- Job: close the back of a clear laboratory cabinet, keeping hands and splashes apart from the machine inside.
- Positions are from the cabinet's left bottom corner, seen from the front: x to the right, z up.
- The frame leaves an opening from x 20 to 700 and z 20 to 760. Its gaskets grip a 3 mm pane up to 4 mm deep; solid connectors sit in the frame's corners.
- Two fixed bars cross the wall's plane to reach the bottom rail: x 124 to 144 and x 678 to 698, both z 20 to 50.
- An 11 mm drain hose leaves at x 195, z 34, in a grommet for a 16 mm hole.
- The bars are already in place when the wall slides down from above.
- Needed: 30 a year. No load but a push by hand.

Since the bars are there before the wall, their openings have to be notches, open at the lower edge. Each clears its bar by 1.5 mm at the sides and on top.

Beyond the right bar only 4 mm of pane would remain, a strip that would snap off. The right notch therefore runs out through the corner.

The wall is routed from 3 mm polycarbonate, which takes a push and does not splinter at the notches. The notches' upper corners have a 3.5 mm radius for the cutter. The sheet measures 687 x 747 mm and so laps 3.5 mm into the gaskets on each side, and 8 mm chamfers clear the corner connectors.

The 16 mm hose hole keeps 9.5 mm of material below it.

The model, in FreeCAD:

```python
"""Rear wall. The origin is the middle of its rear face; x points right, y up and z to the cabinet's front."""

import FreeCAD as App
import Part
from FreeCAD import Vector


def size(span):
    return span[1] - span[0]


def middle(span):
    return (span[0] + span[1]) / 2


def about(centre, pitch, count=2):
    """Evenly spaced places about a centre."""
    return [centre + pitch * (k - (count - 1) / 2) for k in range(count)]


CAB_W, CAB_H, PROFILE = 720, 780, 20
POST_L = CAB_H - 2 * PROFILE
WIDTH_RAIL_L = CAB_W - 2 * PROFILE
PANE = 3
PANE_LAP = 3.5
PANE_CORNER = 8
PAN_HOSE_Z, PAN_HOSE_HOLE = 34, 16  # the pan drains through the rear wall
NOTCH_R = 3.5
BAR_X = (134, 688)
BAR_Z = (20, 50)
BAR_W = 20
BAR_PLAY = 1.5
PAN_DRAIN_AT = (195, 140)


def plate(width, height, x=0, y=0):
    """A plate as thick as a pane, centred on x and y."""
    return Part.makeBox(width, height, PANE, Vector(x - width / 2, y - height / 2, 0))


def upright_edges(shape):
    return [e for e in shape.Edges if e.BoundBox.ZLength > PANE / 2]


def pane(width, height):
    """A pane for an opening; its corners clear the frame's corner connectors."""
    blank = plate(width + 2 * PANE_LAP, height + 2 * PANE_LAP)
    return blank.makeChamfer(PANE_CORNER, upright_edges(blank))


wall = pane(WIDTH_RAIL_L, POST_L)
drain_at = Vector(PAN_DRAIN_AT[0] - CAB_W / 2, PAN_HOSE_Z - CAB_H / 2, 0)
wall = wall.cut(Part.makeCylinder(PAN_HOSE_HOLE / 2, PANE, drain_at))
for xs in (about(BAR_X[0], BAR_W), (BAR_X[1] - BAR_W / 2, CAB_W)):  # the right notch takes the corner
    notch = plate(size(xs) + 2 * BAR_PLAY, 2 * (BAR_Z[1] + BAR_PLAY), middle(xs) - CAB_W / 2, -CAB_H / 2)
    wall = wall.cut(notch.makeFillet(NOTCH_R, upright_edges(notch)))

result = wall.removeSplitter()
Part.show(result)
```
